The electronics at the back of a robot joint need a cover that comes off for service and keeps out dust and splashes to IP54. Heights count along the joint's axis from where the side port's axis crosses it. The housing is 116 mm across and ends in a slanted rim, tilted 17°, which crosses the axis at 42 mm and is highest on the port's side. A 2 mm foam gasket lies on that rim and seals when squeezed to 1.35 mm. Four posts with M3 threads end at 61 mm, on a 100.6 mm circle at 45° to the port. Circuit boards reach a radius of 50 mm, and wires in the middle rise to 65 mm. People lean on the arm and knock it. The yearly need is 1,500.

At 1,500 a year a mould pays, and PC-ABS takes knocks without cracking. The cap is a plain cup with a 2.5 mm wall and 0.8° of draft, so it leaves the tool along the joint's axis. Its top lies at 68 mm, which puts the ceiling at 65.5 mm, just over the wires.

The rim is cut on the housing's slant, 1.35 mm above it. The posts set that gap: four bosses land on them at 61 mm, so the screws tighten against metal and can't crush the foam. Each boss runs out into the side wall, which stiffens it. The screw heads sit in 2 mm recesses, out of the way of sleeves, and the top edge is rounded by 3 mm for people working close by. A shallow crease crosses the top.

The model, in CadQuery:

```python
"""Large cap."""

import math
import cadquery as cq

CLEAR = {2.5: 2.9, 3: 3.4, 4: 4.5, 5: 5.5, 6: 6.6, 8: 9}
CAP_POST = 30
GASKET_GAP = 1.35
CAP_EDGE, CAP_DRAFT, CAP_RECESS = 3, 0.8, 2

d, top, rim, slant, cap_wall = 116, 68, 42, 17, 2.5
deck, fold, post_r, post_first = 31, 4, 50.3, 45
r = d / 2


def cap_body(wall=0):
    """The cap's outside, or with a wall the room in it, before the slanted rim is cut."""
    low = rim - r * math.tan(math.radians(slant)) - 3
    return (
        cq.Workplane("XY", origin=(0, 0, low))
        .circle(r + 0.2 - wall)
        .extrude(top - wall - low, taper=CAP_DRAFT)
        .faces(">Z")
        .edges()
        .fillet(CAP_EDGE - 0.7 * wall)
    )


def cap_room():
    post_plane = cq.Workplane("XY", origin=(0, 0, deck + CAP_POST))
    posts = (
        post_plane.polarArray(post_r + 3, post_first, 360, fold)
        .slot2D(6 + 8.4, 8.4)
        .extrude(top - deck - CAP_POST, taper=-2)
    )
    screws = (
        cq.Workplane("XY", origin=(0, 0, deck + CAP_POST))
        .polarArray(post_r, post_first, 360, fold)
        .circle(CLEAR[3] / 2)
        .extrude(top - CAP_RECESS - deck - CAP_POST)
    )
    return cap_body(cap_wall).cut(posts).union(screws)


def cap_skin():
    return (
        cap_body()
        .faces(">Z")
        .workplane(origin=(0, 0, top))
        .polarArray(post_r, post_first, 360, fold)
        .circle(6.2 / 2)
        .cutBlind(-CAP_RECESS)
        # the crease across the top
        .faces(">Z")
        .workplane(origin=(0, 0, top))
        .center(0.2 * r, 0)
        .slot2D(1.6 * r, 1.4, 90)
        .cutBlind(-0.4, taper=30)
    )


tilt = math.radians(slant)
rim_plane = cq.Plane(
    origin=(0, 0, rim),
    xDir=(math.cos(tilt), 0, math.sin(tilt)),
    normal=(-math.sin(tilt), 0, math.cos(tilt)),
)
above_rim = (
    cq.Workplane(rim_plane)
    .workplane(offset=GASKET_GAP)
    .rect(2 * d, 2 * d)
    .extrude(d)
)

result = cap_skin().cut(cap_room()).intersect(above_rim)
```
